Job: grip and seal a thin fluoropolymer tube, 2.5 mm outside and 1.7 mm inside, where it leaves a pump.

Zero is the end face of the outlet nipple. A cone in that face, 60° included, is 5.4 mm wide at the mouth, and the tube goes on through it into a 2.6 mm hole. A nut comes over the top. Inside it is 6.8 mm wide up to a shoulder at 8.5 mm; from there a 4.8 mm hole leads out to the nut's end at 12 mm. The shoulder does the pushing. The nut is an M12 x 1, tightened by hand to about 0.3 N·m.

Pressure is up to 1 bar, and the wetted end sees acids, dilute alkalis and solvents. The tube is tugged sideways each time its outlet is moved. It should slide in easily from outside and be gripped only near the cone. 1,500 a year.

The nut pushes with roughly 300 N·mm / (0.2 x 12 mm) = 125 N, and a cone turns that into a squeeze on the tube. The nose therefore has the same 60° angle as the nipple and reaches 1.4 mm into it.

The ferrule is of PCTFE, like the nipple. PEEK is stiffer, but it doesn't suit the acids, which aren't only dilute: concentrated sulphuric acid dissolves it and concentrated nitric acid attacks it. PCTFE withstands both, and it is strong enough to carry the nut's push along a slim body, as 125 N puts less than 5 MPa on that. It is a small round part, so it is turned from rod.

The tube is gripped in a land 2.3 mm across and 2.3 mm long, which starts at the nose's tip inside the cone, 0.1 mm tight a side. Behind that the bore opens to 2.6 mm, so the tube slides in freely, and a short chamfer leads it into the land.

The body is 6.4 mm across and ends at the nut's shoulder. A 4.6 mm tail goes on through the nut to its end, so a sideways tug bends the tube there and not at the grip.

The model, in build123d:

```python
"""Ferrule, turned from PCTFE rod. z runs outward along the tube, and the nipple's end face lies at z = 30."""

from math import radians, tan
from build123d import *

NUT_Z = (20.3, 32, 42)
NUT_SEAT = 38.5
NIPPLE_END = 30
CONE_MOUTH = 5.4
FERRULE = [(CONE_MOUTH / 2 + dz * tan(radians(30)), NIPPLE_END + dz) for dz in (-1.4, 0.9)]
FERRULE += [(FERRULE[1][0], NUT_SEAT), (2.3, NUT_SEAT), (2.3, NUT_Z[2])]
HOSE_D = 2.5
HOSE_GRIP = 2.3
FERRULE_LAND = NIPPLE_END + 1
CUT = Mode.SUBTRACT


def peg(d, start, end, draft=0.0):
    """A pin along z, d across at its start, that narrows toward its end by the draft."""
    pin = Plane((0, 0, start), z_dir=(0, 0, end - start))
    length = abs(end - start)
    return Solid.make_cone(d / 2, d / 2 - length * tan(radians(draft)), length, pin) if draft else Solid.make_cylinder(d / 2, length, pin)


def spun(outline, bore=0.0):
    """An outline of (r, z) turned about z, round a plain bore."""
    with BuildPart() as body:
        with BuildSketch(Plane.XZ):
            Polygon((bore / 2, outline[0][1]), *outline, (bore / 2, outline[-1][1]), align=None)
        revolve(axis=Axis.Z)
    return body.part


with BuildPart() as ferrule:
    add(spun(FERRULE, HOSE_GRIP))
    add([peg(HOSE_D + 0.1, FERRULE_LAND, NUT_Z[2]), peg(HOSE_D + 0.1, FERRULE_LAND, FERRULE_LAND - 0.5, 59)], mode=CUT)

result = ferrule.part
```
